A robot arm in a coffee kiosk needs a base that carries its lowest joint above the counter. Heights are from the counter; angles run counterclockwise seen from above, with the back at 90°.

- Counter: four M8 bolts at 45° and its quarter turns, 6 mm dowels at 0° and 180°, all on Ø149.
- Joint: an output flange of Ø111.9 sits at height 79. It has twelve M4 threads on Ø104, the first at 0°, and a 4 mm dowel at 15° standing out 3.5 mm. The turning housing above is Ø116 and starts at height 87. Three zero ticks on it, 2.5 mm apart, stand at 90° when the joint is at zero, and the base needs three to match.
- Supply connector at the back, height 34: M20 x 1.5 thread, Ø26 collar, lock nut inside.
- Leads run from it up the middle, held by a clip with one M4 screw under the joint.
- A cover slides on from the front. Its back opening is 180 wide, and its top has a 124 slot at height 77 to 79.
- Load: 157 N m of tilt and 157 N m of twist.
- Splashes; 300 a year.

The base must be a stiff hollow post that can be reached from below. At 300 a year a sand casting in A356 needs only a pattern and a core, and turning it all over gives true faces.

The post is Ø123 with a 5 mm wall. Away from the connector's hole, 157 N m of tilt puts 3 MPa of bending on it and the twist 1.5 MPa of shear, together about 4 MPa. The flange is Ø173 and 10 mm thick, so it passes the cover's 180 mm opening. Tilt loads the far pair of M8 bolts with 157 / 0.139 / 2, or about 0.6 kN each.

A 9 mm deck carries the joint. Its twelve M4 screws go in from below, where the Ø113 hollow leaves 1 mm beside their heads. They go in before the connector, whose lock nut then stands under the one at the back. A Ø60 hole passes the leads. Above the deck a thin rim rises round the joint's flange to height 86.5, which leaves a 0.5 mm seam under the turning housing. A flat seat 60 mm from the axis gives the connector's collar a full face on the round wall.

The part in CadQuery (millimetres):

```python
"""Foot."""

import math
import cadquery as cq

SHOULDER_HEIGHT = 145
SLIP = 0.03  # a dowel is pressed into one piece; its hole in the other is reamed this much over
LEAD = 0.5  # lead-in chamfer
SEAM_GAP = 0.5  # between pieces that turn past each other
CLEARANCE = {2: 2.4, 2.5: 2.9, 3: 3.4, 4: 4.5, 5: 5.5, 6: 6.6, 8: 9}
FLANGE = 8  # from a housing's output end to the face of its output flange
MARK, MARK_PITCH = (8, 0.8, 0.3), 2.5  # three zero ticks on each side of a turning seam: length, width, depth


class Large:
    """Axes 1 to 3. Origin where the axis meets that of the side port; +z to the cap, +x to the port."""

    r, end = 58, -58
    screw = 4
    flange_r, rim_circle, rim_screws = 56, 52, 12
    dowel, dowel_out = 4, 3.5
    face = end - FLANGE


FOOT_R, FOOT_T, FOOT_CIRCLE, FOOT_BODY_R, FOOT_ROOM, FOOT_DECK, FOOT_NECK, FOOT_BORE = 86.5, 10, 74.5, 61.5, 56.5, 70, 75, 30
CONNECTOR_HEIGHT = 34
CONNECTOR_SEAT = 60
CLIP_SCREW = 10.5
CLIP_AT = -36


def chamfered(corners):
    """The points of an outline; a corner (r, z, c) is broken by a chamfer c."""
    points = []
    for before, corner, after in zip(corners[-1:] + corners[:-1], corners, corners[1:] + corners[:1]):
        if len(corner) == 2:
            points.append(corner)
            continue
        for other in (before, after):
            share = corner[2] / math.dist(corner[:2], other[:2])
            points.append((corner[0] + (other[0] - corner[0]) * share, corner[1] + (other[1] - corner[1]) * share))
    return points


seat, top = SHOULDER_HEIGHT + Large.face, SHOULDER_HEIGHT + Large.end - SEAM_GAP
foot_outline = [
    (FOOT_ROOM, 0, LEAD), (FOOT_R, 0, LEAD), (FOOT_R, FOOT_T, 1), (FOOT_BODY_R, FOOT_T, 3),
    (FOOT_BODY_R, FOOT_NECK, 1), (Large.r, FOOT_NECK), (Large.r, top, 0.3),
    (Large.flange_r, top, LEAD), (Large.flange_r, seat), (FOOT_BORE, seat, LEAD),
    (FOOT_BORE, FOOT_DECK, LEAD), (FOOT_ROOM, FOOT_DECK),
]
foot = cq.Workplane("XZ").polyline(chamfered(foot_outline)).close().revolve(360, (0, 0, 0), (0, 1, 0))

# rim
deck = cq.Workplane("XY", origin=(0, 0, FOOT_DECK))
foot = foot.cut(
    deck.polarArray(Large.rim_circle, 0, 360, Large.rim_screws)
    .circle(CLEARANCE[Large.screw] / 2)
    .extrude(seat - FOOT_DECK)
)

# rim dowel: reamed, with the pilot running on below
dowel_d, dowel_depth = Large.dowel + SLIP, Large.dowel_out + 0.3
rim_dowel = cq.Workplane("XY", origin=(0, 0, seat)).polarArray(Large.rim_circle, 180 / Large.rim_screws, 360, 1)
foot = foot.cut(rim_dowel.circle(dowel_d / 2).extrude(-dowel_depth))
foot = foot.cut(rim_dowel.circle(round(dowel_d - 0.2, 1) / 2).extrude(-(dowel_depth + 0.6)))

# counter
foot = foot.cut(cq.Workplane("XY").polarArray(FOOT_CIRCLE, 45, 360, 4).circle(CLEARANCE[8] / 2).extrude(FOOT_T))

# counter dowels
foot = foot.cut(cq.Workplane("XY").polarArray(FOOT_CIRCLE, 0, 360, 2).circle(6 / 2).extrude(FOOT_T))

# clip
foot = foot.cut(
    cq.Workplane("XY", origin=(0, 0, FOOT_DECK))
    .center(CLIP_SCREW, CLIP_AT)
    .circle(4 / 2)
    .extrude(seat - FOOT_DECK)
)

# connector: a flat seat in the round wall, and the threaded hole through it
connector = (0, CONNECTOR_SEAT, CONNECTOR_HEIGHT)
foot = foot.cut(cq.Workplane("ZX", origin=connector).circle(27 / 2).extrude(5))
foot = foot.cut(cq.Workplane("ZX", origin=connector).circle(20 / 2).extrude(FOOT_BODY_R - 6.5 - CONNECTOR_SEAT))

# zero ticks, across the seam
foot = foot.cut(
    cq.Workplane("ZX", origin=(0, Large.r, top))
    .rarray(1, MARK_PITCH, 1, 3)
    .slot2D(2 * MARK[0], MARK[1])
    .extrude(MARK[2], both=True)
)

result = foot
```
